This is the last tilting link of a robot wrist. It swings ±125° in a fork and carries the tool's reducer. Origin: where the tilt axis (x) meets the tool axis (y); mm.
- Left: reducer output Ø150, face x −44, six M12 on 120, a 6 mm pin. The reducer's case, Ø174, reaches x −54; a fixed ring, Ø214, ends at x −71.5.
- Right: fixed journal Ø70 in a bearing 100 × 16 (x 51 to 67) and a seal 100 × 10 (to x 77). The fork's face is at x 79, but only within Ø110 round the tilt axis.
- Elsewhere the inner faces of the fork's arms are at x ±91.
- Front: reducer with pilot Ø140, face y 150, twelve M8 on 160. Behind it a bearing cartridge Ø70, flange seat y 104, four M6 on 84. Bevel gears meet at the origin.
- Hose swivel: two M6, 18 apart, at x 90, y 127.
- Mastering gauge: a 6 mm pin from +z for each axis, at x −46, y 0 for the tilt and at x 0, y 140 for the tool.
- Behind the tilt axis 125 mm radius is free.
- Peak torque: 2,500 N m about x, 1,250 about y; load 1,620 N.
- Both gear rooms hold grease. 1,500 a year.

Every kilogram here hangs at the end of a long arm, so the body is A356 aluminium, sand-cast round one core and aged to T6 before machining.

The left joint decides the threads. With friction of 0.15, six screws on 120 mm must each press with 2,500 / (6 × 0.15 × 0.060) = 46 kN. Aluminium needs a long thread for that, so each M12 engages 30 mm. The holes would break into the grease chamber, so a boss on the chamber's wall covers each and leaves over 3 mm beyond the drill's point.

The barrel is 118 mm in radius, 7 mm clear of the fork's root, with a wall of about 13. On the left a skirt surrounds the reducer's case and stops 2.5 mm short of the fixed ring. The nose widens to 176 mm for the front reducer's screws.

All bearing, seal and pilot seats are bored after casting. Each gear room has its own grease inlet and outlet.

The part in build123d (millimetres):

```python
"""Tilt body."""

import math
from typing import NamedTuple
from build123d import *

FLIP = Rot(180, 0, 0)
WAYS = {"+X": (1, 0, 0), "-X": (-1, 0, 0), "+Y": (0, 1, 0), "-Y": (0, -1, 0), "+Z": (0, 0, 1), "-Z": (0, 0, -1)}
PITCH = {3: 0.5, 4: 0.7, 5: 0.8, 6: 1, 8: 1.25, 10: 1.5, 12: 1.75, 16: 2, 20: 2.5}  # ISO 261 coarse
CLEAR = {3: 3.4, 4: 4.5, 5: 5.5, 6: 6.6, 8: 9, 10: 11, 12: 13.5, 16: 17.5, 20: 22}  # ISO 273 medium
HEAD = {3: 5.5, 4: 7, 5: 8.5, 6: 10, 8: 13, 10: 16, 12: 18, 16: 24, 20: 30}  # ISO 4762
STOCK = 4  # on cast faces that are machined
DRAFT = 1.5
REAM_STOCK, REAM_SHORT = 0.25, 0.5  # on the diameter; a reamer stops so far before the drill's cone
LEAD_IN = 1  # chamfer at the mouth of a seat


def sin(degrees):
    return math.sin(math.radians(degrees))


def cos(degrees):
    return math.cos(math.radians(degrees))


def polar(radius, degrees):
    return radius * cos(degrees), radius * sin(degrees)


def facing(way, x=0, y=0, z=0):
    """A place whose z axis points that way."""
    return Plane((x, y, z), (0, 1, 0) if "X" in way else (1, 0, 0), WAYS[way]).location


def lift(place, height):
    return place * Pos(0, 0, height)


def circle(place, pcd, count, start=0, skip=()):
    return [place * Pos(*polar(pcd / 2, start + 360 * k / count)) for k in range(count) if k not in skip]


def grid(place, xs, ys):
    return [place * Pos(x, y) for x in xs for y in ys]


def both(size):
    return -size, size


class Cut(NamedTuple):
    """A machined feature. Each place lies at its mouth, with z pointing out of the metal."""

    name: str
    kind: str  # bore, seat, pad, keyway, spigot, drill, sink, ream or tap
    places: list
    d: float
    depth: float
    core: float = 0  # the diameter that is open before the cut, or that a spigot keeps, or the corner radius of a pad
    length: float = 0  # of a pad or keyway, along x
    blind: bool = False  # the drill leaves its point in the metal
    edge: float = 0  # chamfer round a mouth that stays open to the hand


def faced(name, place, d, core=0, stock=STOCK + 2):
    return Cut(name, "bore", [lift(place, stock)], d, stock, core)


class Bolts(NamedTuple):
    """Socket cap screws of class 12.9, set with locking compound. Each seat lies under a head; the thread begins at the depth of the grip.

    Where thread or head bears on an A356 casting they are tightened crosswise to the torque that is named at the joint,
    or else only to 4 N m (M5), 8 (M6), 24 (M8), 45 (M10), 75 (M12) and 250 (M16)
    """

    size: int
    length: int
    grip: float
    seats: list

    def at(self, *places):
        return self._replace(seats=[place * seat for place in places for seat in self.seats])

    def turned_round(self):
        return self._replace(seats=[lift(seat, -self.grip) * FLIP for seat in self.seats])

    def clear(self, beyond=1):
        return Cut(f"holes for M{self.size}", "drill", self.seats, CLEAR[self.size], self.grip + beyond)

    def sunk(self, depth):
        return Cut(f"counterbores for M{self.size}", "sink", [lift(seat, depth) for seat in self.seats], HEAD[self.size] + (1 if self.size == 16 else 2), depth)

    def tapped(self, depth=0):
        return Cut(f"threads M{self.size}", "tap", [lift(seat, -self.grip) for seat in self.seats], self.size, depth or math.ceil(self.length - self.grip + 1.5 * PITCH[self.size]))


class Dowel(NamedTuple):
    """Hardened pins across a joint. Each place lies in the joint's face; the pin is tight in the piece under it and slides into the one over it."""

    d: int
    length: int
    places: list
    diamond: bool = False  # beside a pilot or a round pin it only clocks the joint: its free half is relieved along x, the line between the two

    @property
    def name(self):
        return f"{'Diamond pin' if self.diamond else 'Dowel'} {self.d}x{self.length}"

    def at(self, *frames):
        return self._replace(places=[frame * place for frame in frames for place in self.places])

    def tight(self):
        return Cut("dowel seats", "ream", self.places, self.d - PIN_FIT, self.length / 2)

    def sliding(self):
        return Cut("dowel seats", "ream", [place * FLIP for place in self.places], self.d + PIN_FIT, self.length / 2 + 1)


def zero_marks(*places):
    """At the zero of an axis, the two pins of its mastering gauge enter the links on both sides"""
    return Cut("mastering seats", "ream", [lift(place, 1) for place in places], 6, 8)


class Reducer(NamedTuple):
    """A two-stage cycloidal reducer. The case's mounting face lies on z = 0, the output face on z = out."""

    d: int
    flange: tuple
    pilot: int
    body: tuple
    carrier: int
    rear: int
    out: int
    bore: int
    sun: int
    crank_circle: int
    pcd: int
    spread: tuple  # the carrier's screws lie in three clusters between the cranks
    sealed: int = 0  # the diameter round which an O-ring lies in the output face; without one, a cap or plug shuts the bore

    def seats(self, z):
        return [Pos(*polar(self.pcd / 2, middle + off), z) for middle in (60, 180, 300) for off in self.spread]

    def through(self, size, length):
        return Bolts(size, length, self.out - self.rear, [seat * FLIP for seat in self.seats(self.rear)])

    def onto(self, size, length, grip):
        return Bolts(size, length, grip, self.seats(self.out + grip))

    @property
    def dowel(self):
        """It is pressed into the bare link, so that no press bears on the reducer."""
        return Dowel(*((10, 30) if self.d > 300 else (6, 16)), [Rot(0, 0, 120) * facing("-Z", self.pcd / 2, 0, self.out)], diamond=True)


A5_REDUCER = Reducer(208, (-10, 0), 174, (-10, 50), 150, 5, 60, 30, 30, 90, 120, (-15, 15), 140)
A6_REDUCER = Reducer(176, (0, 30), 140, (-30, 36), 120, -16, 46, 38, 48, 84, 102, (-15, 15))
POCKET_FLOOR = 104  # from the wrist's axes to the faces that carry cartridges
NOSE = 150  # from the wrist centre to the A6 case
A5_SEAT = facing("+X", -POCKET_FLOOR)
A6_SEAT = facing("+Y", y=NOSE)
A6_CASE_BOLTS = Bolts(8, 45, 30, circle(Pos(0, 0, 30), 160, 12, 15))
A5_CARRIER_BOLTS = A5_REDUCER.through(12, 85)  # tightened to 140 N m
PIN_FIT = 0.02
SEAT_FIT = 0.02
BEARINGS = {"6004": (20, 42, 12), "6205": (25, 52, 15), "6207": (35, 72, 17), "6906": (30, 47, 9), "6909": (45, 68, 12), "6911": (55, 80, 13), "6914": (70, 100, 16)}
SEATS = {size: d - SEAT_FIT for size, (_, d, _) in BEARINGS.items()}
CARTRIDGE_D = 70
CARTRIDGE_BOLTS = Bolts(6, 16, 7, circle(Pos(0, 0, 111), 84, 4, 45))


def grease_cuts(places, wall=45):
    """Spot faces and threads for a grease nipple and for the screw that shuts the outlet"""
    return [Cut("grease spot faces", "sink", [lift(place, 12) for place in places], 22, 12), Cut("grease ways", "drill", places, 5, wall), Cut("grease threads", "tap", places, 6, 11)]


RING_FACE, RING_GAP = -71.5, 2.5  # x of the ring that holds the blind threads of the A5 case, and its gap to the tilt body
SKIRT_X, SKIRT_DEPTH = RING_FACE + RING_GAP, 18  # the skirt round the A5 case
TILT_LEFT, TILT_RIGHT = facing("-X", SKIRT_X), facing("+X", 77)
TILT_BARREL = [(0, SKIRT_X - 6), (100, SKIRT_X - 6), (100, -36, 20), (118, -14, 20), (118, 42, 36), (66, 70, 6), (64, 82), (0, 82)]  # radius, x
TILT_CHAMBER = [(0, -8), (105, -6, 14), (105, 36, 22), (0, 40)]
CHAMBER_BOSS = [(0, 30), (14, 30), (10, 43, 3), (0, 43)]  # keeps the hole of each A5 carrier screw blind
TILT_NOSE = [(0, 20), (56, 20), (62, 70, 30), (88, 108, 14), (88, NOSE + 6), (0, NOSE + 6)]  # radius, y
SWIVEL_BOSS = facing("+X", 90, 127)
SWIVEL_BOLTS = Bolts(6, 16, 8, grid(lift(SWIVEL_BOSS, 8), [0], both(9)))
A5_GREASE = [facing(way, 14, 0, z) for way, z in zip(("-Z", "+Z"), both(113))]  # the room behind the A5 reducer, with the last mitre pair
A6_GREASE = [facing(way, 0, POCKET_FLOOR + 9, z) for way, z in zip(("-Z", "+Z"), both(77))]
TILT_CUTS = [
    faced("left face", TILT_LEFT, 220, 164, 20),
    Cut("A5 case room", "bore", [TILT_LEFT], 180, SKIRT_DEPTH, 136),
    Cut("A5 carrier seat", "seat", [lift(TILT_LEFT, -SKIRT_DEPTH)], A5_REDUCER.carrier, 7, 56),
    faced("right face", TILT_RIGHT, 134, 56),
    Cut("seal and bearing seat", "seat", [TILT_RIGHT], SEATS["6914"], 26, 56),
    Cut("mitre chamber", "bore", [lift(TILT_RIGHT, -26)], 84, 1, 56),
    Cut("mitre chamber", "bore", [lift(TILT_RIGHT, -27)], 73, 36, 56),
    faced("A6 face", A6_SEAT, 184, 126),
    Cut("A6 case seat", "seat", [A6_SEAT], A6_REDUCER.pilot, 32, 86),
    Cut("cartridge face", "bore", [lift(A6_SEAT, -32)], 100, NOSE - 32 - POCKET_FLOOR, 56),
    Cut("cartridge seat", "seat", [facing("+Y", y=POCKET_FLOOR)], CARTRIDGE_D, 88, 56),
    faced("swivel boss", SWIVEL_BOSS, 46),
    SWIVEL_BOLTS.tapped(),
    A5_CARRIER_BOLTS.at(A5_SEAT).tapped(),
    A5_REDUCER.dowel.at(A5_SEAT).tight(),
    A6_CASE_BOLTS.at(A6_SEAT).tapped(),
    CARTRIDGE_BOLTS.at(facing("+Y")).tapped(),
    *grease_cuts(A5_GREASE + A6_GREASE, 30),
    zero_marks(Pos(-46, 0, 100), Pos(0, NOSE - 10, 88)),
]


def outline(corners, plane=Plane.XY):
    """A sketch through corners (u, v) or (u, v, radius of the corner)."""
    points = [Vector(*corner[:2]) for corner in corners]
    ends, edges = [], []
    for k, corner in enumerate(corners):
        here = points[k]
        if len(corner) < 3:
            ends.append((here, here))
            continue
        back, on = (points[k - 1] - here).normalized(), (points[(k + 1) % len(points)] - here).normalized()
        half = back.get_angle(on) / 2
        ends.append(tuple(here + way * (corner[2] * cos(half) / sin(half)) for way in (back, on)))
        edges.append(Edge.make_three_point_arc(ends[-1][0], here + (back + on).normalized() * (corner[2] / sin(half) - corner[2]), ends[-1][1]))
    edges += [Edge.make_line(ends[k - 1][1], ends[k][0]) for k in range(len(ends))]
    face = Face(Wire(edges))
    return plane.location * (face if face.normal_at().Z > 0 else -face)


def round_body(profile, place=Pos()):
    """A profile (radius, z) revolved about the z axis of a place."""
    return place * Solid.revolve(outline(profile, Plane.XZ), 360, Axis.Z)


def round_casting(profile, place=Pos()):
    """A round body that lies in the mould's parting, with draft on its ends."""
    start, end, half = profile[0][1], profile[-1][1], max(corner[0] for corner in profile) + 5
    side = [(half, start + half * sin(DRAFT)), (half, end - half * sin(DRAFT))]
    gable = outline([(0, start + 0.2), *side, (0, end - 0.2), *[(-y, z) for y, z in side[::-1]]], Plane.YZ.offset(-half))
    return place * (round_body(profile) & Solid.extrude(gable, (2 * half, 0, 0)))


def rectangle(width, height, radius, x=0, y=0):
    return [(x + u * width / 2, y + v * height / 2, radius) for u, v in ((-1, -1), (1, -1), (1, 1), (-1, 1))]


def two_circles(first, second, grow=0):
    """The sketch round two circles (x, radius) on the x axis, the first to the right."""
    (x1, r1), (x2, r2) = ((x, radius + grow) for x, radius in (first, second))
    angle = 90 + math.degrees(math.asin((r1 - r2) / (x1 - x2)))
    (a, b), (c, d) = ([Vector(x, 0) + Vector(polar(radius, side * angle)) for side in both(1)] for x, radius in ((x1, r1), (x2, r2)))
    return Face(Wire([Edge.make_three_point_arc(a, (x1 + r1, 0), b), Edge.make_line(b, d), Edge.make_three_point_arc(d, (x2 - r2, 0), c), Edge.make_line(c, a)]))


def ring(outer, inner, start, end):
    return round_body([(inner / 2, start), (outer / 2, start), (outer / 2, end), (inner / 2, end)])


def cutter(cut):
    """The room that one feature of a cut takes."""
    r = cut.d / 2
    if cut.kind == "pad":
        return Solid.extrude(outline(rectangle(cut.length, cut.d, cut.core)), (0, 0, -cut.depth))
    if cut.kind == "keyway":
        return Solid.extrude(two_circles((cut.length / 2 - r, r), (r - cut.length / 2, r)), (0, 0, -cut.depth))
    if cut.kind == "spigot":
        return round_body([(cut.core / 2 - LEAD_IN, 0), (cut.core / 2, -LEAD_IN), (cut.core / 2, -cut.depth), (r, -cut.depth), (r, 0)])
    if cut.kind == "seat":
        return round_body([(0, 0), (0, -cut.depth), (r, -cut.depth), (r, -LEAD_IN), (r + LEAD_IN, 0)])
    if cut.kind == "tap":
        core, drilled = r - PITCH[cut.d] / 2, cut.depth + 2 * PITCH[cut.d]
        return round_body([(0, 0), (0, -drilled - 0.6 * core), (core, -drilled), (core, -cut.depth), (r, -cut.depth), (r, 0)])
    if cut.kind == "ream":
        core = (round(cut.d) - REAM_STOCK) / 2
        return round_body([(0, 0), (0, -cut.depth - REAM_SHORT - 0.6 * core), (core, -cut.depth - REAM_SHORT), (core, -cut.depth), (r, -cut.depth), (r, 0)])
    if cut.blind:
        return round_body([(0, 0), (0, -cut.depth - 0.6 * r), (r, -cut.depth), (r, 0)])
    return ring(cut.d, 0, -cut.depth, 0)


def machine(*cuts):
    """Takes the cuts out of the part that is being built."""
    for cut in cuts:
        tool = cutter(cut)
        add([place * tool for place in cut.places], mode=Mode.SUBTRACT)
        if cut.edge:
            add([round_body([(0, 0), (0, -cut.edge), (cut.d / 2, -cut.edge), (cut.d / 2 + cut.edge, 0)], place) for place in cut.places], mode=Mode.SUBTRACT)


ALONG_X, ALONG_Y = facing("+X"), facing("+Y")


def tilt_casting():
    with BuildPart() as tilt:
        add(round_casting(TILT_BARREL, ALONG_X))
        add(round_casting(TILT_NOSE, ALONG_Y))
        add(round_casting([(0, -14), (20, -14), (19, 4, 2), (0, 4)], SWIVEL_BOSS))
    return tilt.part


def tilt_cores():
    with BuildPart() as core:
        add(round_body(TILT_CHAMBER, ALONG_X))
        add(ALONG_Y * ring(104, 0, 0, NOSE), mode=Mode.SUBTRACT)
        add([round_body(CHAMBER_BOSS, A5_SEAT * seat) for seat in A5_REDUCER.seats(A5_REDUCER.out)], mode=Mode.SUBTRACT)
        add(round_body([(0, -133), (84, -130), (84, -55), (70, -55), (70, -48), (35, -48), (35, 14), (30, 20), (30, 120), (0, 122)], ALONG_X))
        add(round_body([(0, 0), (29, 0), (29, 108), (45, 108), (45, 122), (65, 122), (65, 190), (0, 193)], ALONG_Y))
    return [core.part]


with BuildPart() as tilt:
    add(tilt_casting())
    add(tilt_cores(), mode=Mode.SUBTRACT)
    machine(*TILT_CUTS)

result = tilt.part
```
